- Lift platform of a wafer robot, carrying a turning column's drive. 300/year.
- Datum: gear axis, top face z = 0.
- Gear: 90 flange, sunk 2, twelve M3 on 84 from 15°; grease sealed in. Its 25 shaft runs in a 37 x 7 bearing (z -12 to -5), above a 33 x 4 seal. A tool from below must back the bearing's inner ring.
- Radius 52: 8 mm stop pin at 45°, M5 x 0.5 sensor at 225°.
- Motor above, radius 92.5 at -30°, on a 6 mm plate held by two M4 at ±26; its 25 mm shaft must enter a belt pulley at z -34 to -22, which is 22 across and goes in from above with the motor.
- Ball nut below, (-91, 0): body 28, four M5 on 38 from 45°.
- Back plate on top, x -73: M5 at y ±32, ±56; dowels 4 at ±44.
- Gussets, y ±65: M5 at x -29, -13, 3, z -10.
- Cable clamp: face x 38, M3 at y -93.5, z -10 ±4.5.
- Rails and upright: behind x -90, with a gap |y| < 25 back to x -113.
- Also beside its travel: lift motor, 60 square, turned 45°, at (69, 71); front post from x 105, |y| < 16; octagonal shell, inside 118 from the axis at the flats square to X and Y, 136 at the slanting ones.
- Loads: 170 N, 25 N m tilting, 56 N m turning.

Everything here hangs on the gear's axis, so one 20 mm plate of 6061-T6 carries it all. Gear seat, bearing seat and dowel features are cut from above in one set-up.

Between bearing and seal I leave a 2 mm ledge of 30 mm bore. A tube anvil passes it to back the inner ring, and the seal then goes in from below. A shallow well under the gear's rim takes an O-ring.

The motor's corner is milled 10 deep. With its 6 mm plate there, the shaft ends at z = -29, inside the belt; from the top face it would end at -19 and miss it.

The nut's bore is 29 for a 28 body, so the nut settles where the screw holds it. One back dowel has a hole and the other a slot, so scatter in their distance can't jam them. The outline steps in beside the rails, and a finger reaches out to the cable clamp.

CAD program (CadQuery, mm):

```python
"""Carriage table."""

import math
import cadquery as cq


def polar(radius, angle, centre=(0, 0)):
    return centre[0] + radius * math.cos(math.radians(angle)), centre[1] + radius * math.sin(math.radians(angle))


def ring(diameter, count, start=0, centre=(0, 0)):
    return [polar(diameter / 2, start + 360 * k / count, centre) for k in range(count)]


def both(*values):
    return [side * value for value in values for side in (-1, 1)]


PITCH = {3: 0.5, 4: 0.7, 5: 0.8, 6: 1, 8: 1.25}  # ISO 261, coarse
CLEARANCE = {3: 3.4, 4: 4.5, 5: 5.5, 6: 6.6, 8: 9}  # ISO 273, medium
COUNTERBORE = {3: 6, 4: 8, 5: 9.5, 6: 11}
BEARING = {"6800": (10, 19, 5), "6804": (20, 32, 7), "6805": (25, 37, 7), "7001": (12, 28, 8), "71805": (25, 37, 7), "71902": (15, 28, 7)}
LEAD_IN = 0.5
PILOT_PLAY = 0.04
PRESS = 0.02  # pressed dowels and outer rings: the hole is reamed or bored this much under
DOWEL_TRAVEL, DOWEL_DEPTH, DOWEL_LEAD = 2, 10, 0.3  # the slot of a clocking dowel: its length less its width, its depth in frame and carriage, its lead-in
SHELL_HALF = 118
UPRIGHT_T = 15
UPRIGHT_X = UPRIGHT_T - SHELL_HALF  # the rails' seat
BLOCK_H = 24
SCREW_X = -91
NUT_D = 28
NUT_CIRCLE = 38  # four of its six holes are used
NUT_FLOAT = 1  # the nut has no pilot: it is tightened where the screw holds it, with the carriage run down
NUT_SCREWS = ring(NUT_CIRCLE, 4, 45, (SCREW_X, 0))
TABLE_T = 20
BACK_T = 12
BACK_HALF = 65
BACK_X = UPRIGHT_X + BLOCK_H
BACK_BOLTS, BACK_DOWELS = both(32, 56), both(44)
BACK_MID = BACK_X + BACK_T / 2
CHEEK_STEPS = (44, 60, 76)
CHEEK_SCREWS = [(BACK_MID + step, -TABLE_T / 2) for step in CHEEK_STEPS]
CLAMP_X = 38  # the face of the table's finger, which carries the energy chain
TABLE_OUTLINE = [(-110, -23), (-88, -23), (-88, -BACK_HALF), (16, -BACK_HALF), (16, -116), (CLAMP_X, -116), (CLAMP_X, -61), (70, -80), (87, -75), (108, -38),
                 (104, -21), (64, 2), (64, 26), (25, BACK_HALF), (-88, BACK_HALF), (-88, 23), (-110, 23)]
TURN_CENTRES, TURN_MOTOR_ANGLE = 92.5, -30  # HTD 276-3M
MOTOR_RECESS = (68, 130, -38, 45, 10)  # inner, outer, right, left, depth
GEAR_D = 90
GEAR_SEAT = -2
GEAR_SCREWS = ring(84, 12, 15)
LOW_BEARING = -12
OUTER_SHOULDER = 33
WAVE_SEAT = BEARING["6805"][1] - PRESS / 2  # K7, so that the thin rings keep their play
GEAR_RING = {"seat": 75, "hub": 52}
SEAL_LEDGE, LEDGE_UNDER, LEDGE_TOP = 30, -15, -13
RING_CORD, RING_DEPTH = 1.5, 1.2  # the O-rings are squeezed by 20%
RING_WELL = {where: inside + 2 * RING_CORD for where, inside in GEAR_RING.items()}
PIN_R = 52
PIN_D = 8
TURN_PIN_ANGLE = 225
SENSOR_D = 5
PLATE_SLOT_Y = 26
DECK_HOLE = 27
HARNESS_Y = -93.5
HARNESS_SCREWS = both(4.5)
TURN_HOME = [polar(PIN_R, TURN_PIN_ANGLE)]
TURN_PIN = [polar(PIN_R, TURN_PIN_ANGLE - 180)]


def top(level=0):
    return cq.Workplane("XY", origin=(0, 0, level))


def drill(face, points, diameter, depth):
    return face.pushPoints(points).circle(diameter / 2).extrude(-depth)


def bore(face, points, diameter, depth, lead=LEAD_IN):
    """A seat or dowel hole with its lead-in."""
    cone = cq.Solid.makeCone(diameter / 2 + lead, diameter / 2, lead, cq.Vector(0, 0, 0), cq.Vector(0, 0, -1))
    leads = face.pushPoints(points).eachpoint(lambda place: cone.moved(place), True)
    return drill(face, points, diameter, depth).union(leads)


def ream(face, points, diameter, depth):
    return bore(face, points, diameter, depth, DOWEL_LEAD)


def tap(face, points, size, depth):
    """A blind thread, drilled three pitches deeper."""
    return drill(face, points, size, depth).union(drill(face, points, size - PITCH[size], depth + 3 * PITCH[size]))


def counterbore(face, points, size, depth):
    return drill(face, points, CLEARANCE[size], depth).union(drill(face, points, COUNTERBORE[size], size + 0.5))


underside = cq.Workplane(cq.Plane(origin=(0, 0, -TABLE_T), xDir=(1, 0, 0), normal=(0, 0, -1)))
motor = cq.Workplane("XY").transformed(rotate=(0, 0, TURN_MOTOR_ANGLE))
centre = [(0, 0)]

table = cq.Workplane("XY").polyline(TABLE_OUTLINE).close().extrude(-TABLE_T).edges("|Z").fillet(3.5)

inner, outer, right, left, depth = MOTOR_RECESS
recess = (
    motor.pushPoints([((inner + outer) / 2, (right + left) / 2)])
    .rect(outer - inner, left - right)
    .extrude(-depth)
    .edges("|Z")
    .fillet(4)
)
table = table.cut(recess)

table = (
    table.cut(bore(top(), centre, GEAR_D, -GEAR_SEAT))
    .cut(drill(top(GEAR_SEAT), centre, RING_WELL["seat"], RING_DEPTH))
    .cut(bore(top(GEAR_SEAT - RING_DEPTH), centre, WAVE_SEAT, GEAR_SEAT - RING_DEPTH - LOW_BEARING))
    .cut(drill(top(LOW_BEARING), centre, OUTER_SHOULDER, LOW_BEARING - LEDGE_TOP))
    .cut(drill(top(), centre, SEAL_LEDGE, TABLE_T))
    .cut(bore(underside, centre, OUTER_SHOULDER, TABLE_T + LEDGE_UNDER))
)

# The gear's threads, the stop pin's hole and the sensor's thread, which is cleared in the lower half.
table = (
    table.cut(tap(top(GEAR_SEAT), GEAR_SCREWS, 3, 8))
    .cut(ream(top(), TURN_PIN, PIN_D - PRESS, TABLE_T))
    .cut(drill(top(), TURN_HOME, SENSOR_D, TABLE_T))
    .cut(drill(top(-TABLE_T / 2), TURN_HOME, CLEARANCE[5], TABLE_T / 2))
)

table = (
    table.cut(drill(motor, [(TURN_CENTRES, 0)], DECK_HOLE, TABLE_T))
    .cut(drill(motor, [(TURN_CENTRES, y) for y in both(PLATE_SLOT_Y)], 4, TABLE_T))
    .cut(bore(underside, [(SCREW_X, 0)], NUT_D + NUT_FLOAT, TABLE_T))
    .cut(tap(underside, NUT_SCREWS, 5, 12))
    .cut(counterbore(underside, [(BACK_MID, y) for y in BACK_BOLTS], 5, TABLE_T))
    .cut(ream(top(), [(BACK_MID, BACK_DOWELS[0])], 4, DOWEL_DEPTH))
)

# The slot runs toward the dowel that locates the piece, and clocks the piece whatever their distance.
slot_w = 4 + PILOT_PLAY
slot_y = BACK_DOWELS[1]
table = table.cut(
    top().pushPoints([(BACK_MID, slot_y)]).slot2D(DOWEL_TRAVEL + slot_w, slot_w, 90).extrude(-DOWEL_DEPTH)
)
table = table.edges(
    cq.selectors.BoxSelector((BACK_MID - 4, slot_y - 4, -0.1), (BACK_MID + 4, slot_y + 4, 0.1))
).chamfer(DOWEL_LEAD)

table = (
    table.cut(tap(cq.Workplane("YZ", origin=(CLAMP_X, 0, 0)), [(HARNESS_Y, z - TABLE_T / 2) for z in HARNESS_SCREWS], 3, 10))
    .cut(tap(cq.Workplane("XZ", origin=(0, -BACK_HALF, 0)), CHEEK_SCREWS, 5, 12.5))
    .cut(tap(cq.Workplane("ZX", origin=(0, BACK_HALF, 0)), [(z, x) for x, z in CHEEK_SCREWS], 5, 12.5))
)

result = table
```
